The rear left corner of a driverless cart needs a place for a warning lamp, a sounder and an emergency stop button. Two 28 mm pipes with level tops meet there. From the crossing of their centre lines, one runs outward along u and the other forward along v.

Joint sleeves cover the outward pipe up to u 59 and again from u 141, and the forward pipe up to v 59. Two upright posts, each with a joint 33 mm across, stand at u 0, v 0 and at u 200, v 0, and rise past the pipes' tops.

- Lamp: on an M10 threaded tube at u 172, v 60, which rises from a fixed support below.
- Sounder: 74 x 56 mm, centred at u 103, v 70, with M4 screws 50 mm apart along u and an 8 mm cable outlet beneath.
- Stop button: 22 mm type at u 100, v 150, struck downward with perhaps 100 N.

It is used indoors, and 20 are needed a year.

A struck stop button is the only real load. If the forward pipe alone held the shelf, 100 N × 100 mm = 10 N m on a strip 158 mm long and 4 mm thick would give 24 MPa. A flat 4 mm sheet of 5052 therefore needs no bent edge, and laser cutting makes the whole part.

The main area runs from u 18 to 190 and v 20 to 230, which clears both posts. It is held where the pipes are bare. A 20 mm wide ear crosses the outward pipe at u 130, and a strip from v 62 to 220 lies over the forward pipe. Both have 6.6 mm holes, 44 mm apart, for M6 saddle clamps.

The lamp tube passes an 11 mm hole, and a nut under the sheet lets the tube prop the outer corner. The other openings are 22.3 mm for the button, 10 mm for the sounder's outlet and two of 4.5 mm for its screws.

The model, in CadQuery:

```python
"""Rear lamp shelf. It also carries the sounder and the rear stop button.

The origin lies on the cart's centre line: x = -280 - u, y = v, and the underside is on z = 0.
"""

import cadquery as cq

PIPE_D = 28
LANE_X = 280
SADDLE_PITCH = 44
SADDLE_W = 20
CLEAR = {3: 3.4, 4: 4.5, 5: 5.5, 6: 6.6, 8: 9, 10: 11}  # ISO 273 clearance holes
POLE_X = 452
POLE_Y = 60
BUTTON_HOLE = 22.3
LAMP_SHELF_T, LAMP_SHELF_X, LAMP_SHELF_Y, LAMP_SADDLE_X, LAMP_SADDLE_Y = 4, (298, 470), (20, 230), 410, (76, 206)
SOUNDER_AT = (383, 70)
SOUNDER_SCREWS = 50
END_STOP_X = -380
REAR_STOP_Y = 150
WIRE_HOLE = 10


def pair(x, y, across=0, along=0):
    return [(x + s * across / 2, y + s * along / 2) for s in (-1, 1)]


def make_front_lamp_shelf():
    """The shelf without the openings for sounder and button, as the cart's front right corner has it too; drawn as for the rear left one."""
    ear = SADDLE_PITCH + 20
    return (
        cq.Workplane("XY")
        .moveTo(-sum(LAMP_SHELF_X) / 2, sum(LAMP_SHELF_Y) / 2)
        .rect(LAMP_SHELF_X[1] - LAMP_SHELF_X[0], LAMP_SHELF_Y[1] - LAMP_SHELF_Y[0])
        .extrude(LAMP_SHELF_T)
        .moveTo(-LAMP_SADDLE_X, 0)
        .rect(SADDLE_W, ear)
        .extrude(LAMP_SHELF_T)
        .moveTo(-LANE_X, sum(LAMP_SADDLE_Y) / 2)
        .rect(ear, LAMP_SADDLE_Y[1] - LAMP_SADDLE_Y[0] + PIPE_D)
        .extrude(LAMP_SHELF_T)
        .edges("|Z")
        .fillet(3)
        .faces(">Z")
        .workplane(origin=(0, 0, 0))
        .pushPoints(pair(-LAMP_SADDLE_X, 0, along=SADDLE_PITCH) + [p for y in LAMP_SADDLE_Y for p in pair(-LANE_X, y, across=SADDLE_PITCH)])
        .hole(CLEAR[6])
        .pushPoints([(-POLE_X, POLE_Y)])
        .hole(CLEAR[10])
    )


result = (
    make_front_lamp_shelf()
    .faces(">Z")
    .workplane(origin=(0, 0, 0))
    .pushPoints([(END_STOP_X, REAR_STOP_Y)])
    .hole(BUTTON_HOLE)
    .pushPoints([(-SOUNDER_AT[0], SOUNDER_AT[1])])
    .hole(WIRE_HOLE)
    .pushPoints(pair(-SOUNDER_AT[0], SOUNDER_AT[1], across=SOUNDER_SCREWS))
    .hole(CLEAR[4])
)
```
